A controller module slides like a drawer into a sheet steel housing. I need the rail that guides it along each side, two per housing, 1,000 a year.

The module's tray is 131 mm wide and 1.9 mm thick, and slides on a flat chassis. Measure heights from the tray's face on the board side, and widths from the housing's centre line. The housing's side walls are at ±66.1 mm, painted steel, and the rail is fixed to them for good before painting. Standoffs on the tray reach out to ±55.1 mm. The circuit board, ±58 mm wide, starts at a height of 6.1 mm. The tray's upright back wall must stop with its inner face 203.1 mm behind the refrigerator's axis, give or take 1 mm. It is bent up from the tray with a 2 mm inside radius. Forward of 88 mm the space belongs to cables.

The pump hangs upside down in use, so the rail then carries the module, which weighs under 1 kg. The tray must still slide freely after painting.

The rail is an angle: one leg lies on the housing wall, and the other reaches over the tray's edge. It is laser cut from 1.9 mm DC01 and bent once with a 2 mm inside radius. The same steel as the housing can be spot welded and painted with it.

The foot is 9.5 mm wide. From the wall it reaches in to 56.6 mm, so it covers 8.9 mm of the tray and passes the standoffs with 1.5 mm to spare. Set 0.6 mm off the tray, it lets the tray slide over the paint, and its upper face at 2.5 mm stays well below the board.

The upright leg is 18 mm high, which leaves a flat about 14 mm high above the bend for the welding electrodes.

The length is 114 mm. With its front end at 88.3 mm, its rear end comes to 202.3 mm, 0.8 mm short of the back wall's place. The foot's lower edge meets the tray's bend before the wall itself. With the tray flat on the chassis, that stops the wall 0.2 mm further in, at 202.9 mm. With the pump hanging, the tray lies on the rail and its bend touches 1.2 mm early, at 204.3 mm. It must then be pushed home: the bend lifts the tray off the rail, by 0.4 mm at 203.1 mm, which the 0.6 mm gap allows. Nothing else is needed as a stop.

CAD program (FreeCAD, mm):

```python
"""Module rail.

The origin is the outer corner at mid-length, on the housing wall and 0.6 mm off the tray.
x points to the housing's centre line, y along the rail, z away from the tray.
"""

import math

import FreeCAD as App
import Part
from FreeCAD import Vector

SHEET_T = 1.9
SHEET_R = 2
RAIL_W = 9.5
RAIL_H = 18
RAIL_L = 114


def angle_section(foot, height):
    """The section of a bent angle with its outer corner at the origin."""
    bend = SHEET_R + SHEET_T  # both bend arcs share the centre (bend, bend)
    outer_mid = bend - bend * math.sqrt(0.5)
    inner_mid = bend - SHEET_R * math.sqrt(0.5)

    p1 = Vector(bend, 0, 0)
    p2 = Vector(foot, 0, 0)
    p3 = Vector(foot, 0, SHEET_T)
    p4 = Vector(bend, 0, SHEET_T)
    p5 = Vector(SHEET_T, 0, bend)
    p6 = Vector(SHEET_T, 0, height)
    p7 = Vector(0, 0, height)
    p8 = Vector(0, 0, bend)

    curves = [
        Part.LineSegment(p1, p2),
        Part.LineSegment(p2, p3),
        Part.LineSegment(p3, p4),
        Part.Arc(p4, Vector(inner_mid, 0, inner_mid), p5),
        Part.LineSegment(p5, p6),
        Part.LineSegment(p6, p7),
        Part.LineSegment(p7, p8),
        Part.Arc(p8, Vector(outer_mid, 0, outer_mid), p1),
    ]
    return Part.Face(Part.Wire([c.toShape() for c in curves]))


section = angle_section(RAIL_W, RAIL_H)
section.translate(Vector(0, -RAIL_L / 2, 0))
rail = section.extrude(Vector(0, RAIL_L, 0))

result = rail
Part.show(result)
```
